When a cooling coil defrosts, its melt water must be caught and led off. Measure x from the chamber's side wall, y from the coil's middle and z from the chamber floor, in mm.

- Coil and cold pipes drip over x 5 to 113, y -170 to 250, where the pipes enter the rear wall.
- A heater hangs above, underside at z 69. The coil's end plates, at y ±142, reach down to z 63.
- A cover stands at x 118.5, the rear wall at y 250.
- Return air enters through the cover at z 49 to 83; at least half of that height must stay free.
- Anchors in the side wall: M5 at y ±220, z 72.
- The water leaves through a 10 mm stainless pipe, welded in at x 34, y 205. Its bend needs 35 mm of height above the floor.
- No puddle that could freeze over the outlet.
- Near food, -22 °C, wiped by hand.
- 4,000 a year.

Water has to run to the outlet by itself, so the pan hangs with a fall of 1 degree toward the rear, about 8 mm over its length. The holes in its wall flange are offset to suit, which sets the slope without shims.

The floor is 117 x 483 mm. It reaches past the coil, from y -235 to y 248, and so catches drips from the pipe joints too, with 1.5 mm left to the cover. The cold pipes run on to the rear wall: from a pan that ended at y 235, like the front end, their last 15 mm would drip onto the chamber floor. Once the pan is screwed in, the 2 mm left to the rear wall are closed with a bead of food-grade silicone, sloped toward the pan, so that water running down the wall ends in it too.

Three walls are 15 mm high. At its high end the rim stands at about z 63, which leaves 20 of the 34 mm air opening free. Under the coil's front end plate it is down to z 61.5 and clears the plate by 1.5 mm. The fourth wall is 42 mm high and carries the two screws.

It is 304 stainless steel, 0.8 mm, because it is wet and close to food, and because the outlet pipe is welded to it. Laser and press brake make it from one blank; the corners are welded tight. The rims are 0.8 mm edges that could cut a wiping hand if left as the laser cuts them, so the blank goes through a brush machine, which deburrs it and rounds its edges on both sides, before it is folded. A film about 0.7 mm deep stays behind the outlet.

The part in FreeCAD (millimetres):

```python
"""Drip pan, drawn level with the underside of its floor at z 0; TILT hangs it in the chamber.

x and y run from the cabinet's middle: the chamber's side wall is at x 560, from where
the brief's x runs the other way, and the coil's middle is at y 20.
COVER_X is the far face of the cover, which is 1.5 thick.
"""

import math

import FreeCAD as App
import Part
from FreeCAD import Vector

T_SKIN = 0.8
LINER_X = 560
LINER_BACK = 270    # the chamber's rear wall
COVER_X = 440
FIX_Y, FIX_PITCH = 20, 440    # middle and pitch of the anchors in the side wall
FIX = (FIX_Y - FIX_PITCH / 2, FIX_Y + FIX_PITCH / 2)
PAN_Z, PAN_FALL, PAN_FIX_Z, DRAIN_X, DRAIN_Y = 44, 1, 72, 526, 225
TILT = (
    App.Placement(Vector(0, FIX_Y, PAN_Z), App.Rotation())
    * App.Placement(Vector(0, 0, 0), App.Rotation(Vector(1, 0, 0), -PAN_FALL))
    * App.Placement(Vector(0, -FIX_Y, 0), App.Rotation())
)     # the drip pan falls to its drain


def folded(origin, across, span, heights, length, t):
    """A folded strip: a floor with a wall turned up at each end."""
    (a, b), (ha, hb) = span, heights

    def at(u, z):
        return origin + across * u + Vector(0, 0, z)

    def line(start, end):
        return Part.makeLine(at(*start), at(*end))

    def bend(u, side, r):
        c = r * math.sqrt(0.5)
        return Part.Arc(
            at(u + side * r, 2 * t), at(u + side * c, 2 * t - c), at(u, 2 * t - r)
        ).toShape()

    profile = Part.Wire([
        line((a, ha), (a, 2 * t)),
        bend(a + 2 * t, -1, 2 * t),
        line((a + 2 * t, 0), (b - 2 * t, 0)),
        bend(b - 2 * t, 1, 2 * t),
        line((b, 2 * t), (b, hb)),
        line((b, hb), (b - t, hb)),
        line((b - t, hb), (b - t, 2 * t)),
        bend(b - 2 * t, 1, t),
        line((b - 2 * t, t), (a + 2 * t, t)),
        bend(a + 2 * t, -1, t),
        line((a + t, 2 * t), (a + t, ha)),
        line((a + t, ha), (a, ha)),
    ])
    return Part.Face(profile).extrude(length)


def block(x, y, z):
    return Part.makeBox(x[1] - x[0], y[1] - y[0], z[1] - z[0], Vector(x[0], y[0], z[0]))


def make_drip_pan():    # blank deburred and its edges rounded before folding; corners welded
    t = T_SKIN
    x0, x1 = COVER_X + 3, LINER_X
    y0, y1 = FIX[0] - 15, LINER_BACK - 2    # under the cold pipes; silicone closes the gap
    low, high = 15, 42
    relief, gap = 2.5 * t, t + 0.2

    # Corners are relieved
    part = folded(
        Vector(0, y1 - relief, 0), Vector(1, 0, 0),
        (x0, x1), (low, high), Vector(0, -(y1 - y0 - 2 * relief), 0), t,
    )
    part = part.fuse(folded(
        Vector(x0 + relief, 0, 0), Vector(0, 1, 0),
        (y0, y1), (low, low), Vector(x1 - x0 - 2 * relief, 0, 0), t,
    ))

    # The walls reach on to their neighbours for welding
    along_x, along_y = (x0 + gap, x1 - gap), (y0 + gap, y1 - gap)
    part = part.multiFuse([
        block((x0, x0 + t), along_y, (relief, low)),
        block((x1 - t, x1), along_y, (relief, high)),
        block(along_x, (y0, y0 + t), (relief, low)),
        block(along_x, (y1 - t, y1), (relief, low)),
    ]).removeSplitter()

    fixings = [TILT.inverse().multVec(Vector(LINER_X, y, PAN_FIX_Z)) for y in FIX]
    fixing_holes = [
        Part.makeCylinder(5.5 / 2, 10, Vector(LINER_X - 5, p.y, p.z), Vector(1, 0, 0))
        for p in fixings
    ]
    drain = Part.makeCylinder(10.1 / 2, 10, Vector(DRAIN_X, DRAIN_Y, -5))
    for hole in fixing_holes + [drain]:
        part = part.cut(hole)
    return part.removeSplitter()


result = make_drip_pan()
Part.show(result)
```
